- Holds three brass blades true in a twist-lock plug and keeps their wires apart. A plastic body is later moulded round it at 160 to 190 °C.
- Datum: plug face and axis; angles anticlockwise as seen on the face.
- Blades: 1.52 thick on a 12.7 mean radius, curves starting at 35 (earth), 131 and 251 degrees. Line roots are 10 wide; the earth root is 7.6 wide with an inward lip. Their shoulders bear forward on a plane 5 behind the face, the smallest on 10 mm².
- Wires: crimps up to 4.9 across, about 11 from the axis at 23 (earth), 119 and 239 degrees, end at 15.5. Cores of 4 mm then converge from 19.5 to 32.
- Room: from 2 to 32 behind the face, 38 across.
- Load: 133 N pull, possibly on one shoulder, plus the hand's turn.
- 250 V between poles. 50,000 a year.

It has to stay stiff while hot plastic is shot round it, and it separates 250 V. I choose PBT with 30% glass, V-0, injection moulded in a two-plate tool.

The blades sit in a disc 34 across and 3 thick. Its slots run along the tool's pull and are 0.02 tight a side, so the blades stay put until they are moulded in. One shoulder under the full pull bears at 133 / 10 = 13 MPa, which is low for this material.

Behind the disc, three barriers at 88, 180 and 310 degrees stand between the poles and reach back to 29. Five shorter vanes end at 22.5 and guide the cores. All are 2.2 thick at the root with 0.6 degree of draft, and they taper towards the axis where the cores converge. They also break up the mass of plastic that follows. The disc's rim is drafted by 0.1.

The part in CadQuery (millimetres):

```python
"""Blade carrier. The blades are pressed in from behind, up to their shoulders, before anything is moulded."""

from math import cos, degrees, radians, sin
import cadquery as cq

FINE_DRAFT = 0.6
PLAY = 0.1
TIGHT = 0.02  # interference a side, where a joint must shut out the melt
STRANDS_D = 2.44
BLADE_R, BLADE_T, BLADE_BEND_R = 12.7, 1.52, STRANDS_D / 2
BLADE_ANGLES = (35, 131, 251)  # where the curves of earth, X and Y begin
HEAD_W = 9.4
EARTH_W = 7
FLANGE_ANGLE = 85
FLANGE_LEG = 2
ROOT_LAND = 0.6
LAND = 1.6  # the die needs a narrow flat on each side of the earth's curve
EARTH_CURVE = EARTH_W - 2 * LAND
CARRIER_D, CARRIER_AT, CARRIER_BACK = 34, 2, 5
BARRIERS, VANES = (88, 180, 310), (54, 147, 213, 274, 346)  # angles between and beside the poles
VANE_T, VANE_FROM, VANE_END = 2.2, 6, 22.5
VANE_OUTLINE = [(10.8, CARRIER_BACK), (10.6, 20), (1.5, 29)]  # radius, y


def turned(outline):
    """A solid about the plug's axis."""
    points = [(0, outline[0][1]), *outline, (0, outline[-1][1])]
    return cq.Workplane("XY").polyline(points).close().revolve(360, (0, 0, 0), (0, 1, 0))


def point(r, angle, ahead=0, centre=(0, 0)):
    """A point at a radius and angle about a centre, moved ahead along the tangent."""
    a = radians(angle)
    return (centre[0] + r * cos(a) - ahead * sin(a), centre[1] + r * sin(a) + ahead * cos(a))


def blade_section(curve, land, flat=0, flange=0):
    """A blade's curve, with a flat land on its trailing side, and a flat and the earth's flange on the other.

    The section is smaller than the blade by TIGHT all round.
    """
    half = BLADE_T / 2 - TIGHT
    outer, inner = BLADE_R + half, BLADE_R - half
    end = 90 + degrees((curve if flange else curve - TIGHT) / BLADE_R)
    middle = (90 + end) / 2
    section = (
        cq.Workplane("XZ")
        .moveTo(*point(inner, 90, TIGHT - land))
        .lineTo(*point(outer, 90, TIGHT - land))
        .lineTo(*point(outer, 90))
        .threePointArc(point(outer, middle), point(outer, end))
    )
    if flange:
        bend = BLADE_BEND_R + BLADE_T / 2
        centre = point(BLADE_R - bend, end, flat)
        turn = end + FLANGE_ANGLE
        halfway = end + FLANGE_ANGLE / 2
        wide, narrow = bend + half, bend - half
        section = (
            section.lineTo(*point(wide, end, 0, centre))
            .threePointArc(point(wide, halfway, 0, centre), point(wide, turn, 0, centre))
            .lineTo(*point(wide, turn, flange - TIGHT, centre))
            .lineTo(*point(narrow, turn, flange - TIGHT, centre))
            .lineTo(*point(narrow, turn, 0, centre))
            .threePointArc(point(narrow, halfway, 0, centre), point(narrow, end, 0, centre))
        )
    return (
        section.lineTo(*point(inner, end))
        .threePointArc(point(inner, middle), point(inner, 90))
        .close()
    )


def head_section(earth, land):
    if earth:
        return blade_section(EARTH_CURVE, LAND + land, LAND, FLANGE_LEG)
    return blade_section(HEAD_W, land)


def carrier_disc():
    return turned([(CARRIER_D / 2 - PLAY, CARRIER_AT), (CARRIER_D / 2, CARRIER_BACK)])


def carrier_outside():
    """Barriers part the three crimps; with the vanes they guide the cores and break up the mass of the inner moulding."""
    carrier = carrier_disc()
    outline = turned(VANE_OUTLINE)
    for angles, start, end in ((BARRIERS, -VANE_T / 4, VANE_OUTLINE[-1][1]), (VANES, VANE_FROM, VANE_END)):
        vane = (
            cq.Workplane("ZX", origin=(0, CARRIER_BACK, 0))
            .center(0, start + BLADE_R / 2)
            .rect(VANE_T, BLADE_R)
            .extrude(end - CARRIER_BACK, taper=FINE_DRAFT)
        )
        for angle in angles:
            carrier = carrier.union(vane.rotate((0, 0, 0), (0, 1, 0), -angle).intersect(outline))
    return carrier


carrier = carrier_outside()
for k, angle in enumerate(BLADE_ANGLES):
    root = head_section(k == 0, ROOT_LAND).extrude(-CARRIER_BACK)
    carrier = carrier.cut(root.rotate((0, 0, 0), (0, 1, 0), 90 - angle))

result = carrier
```
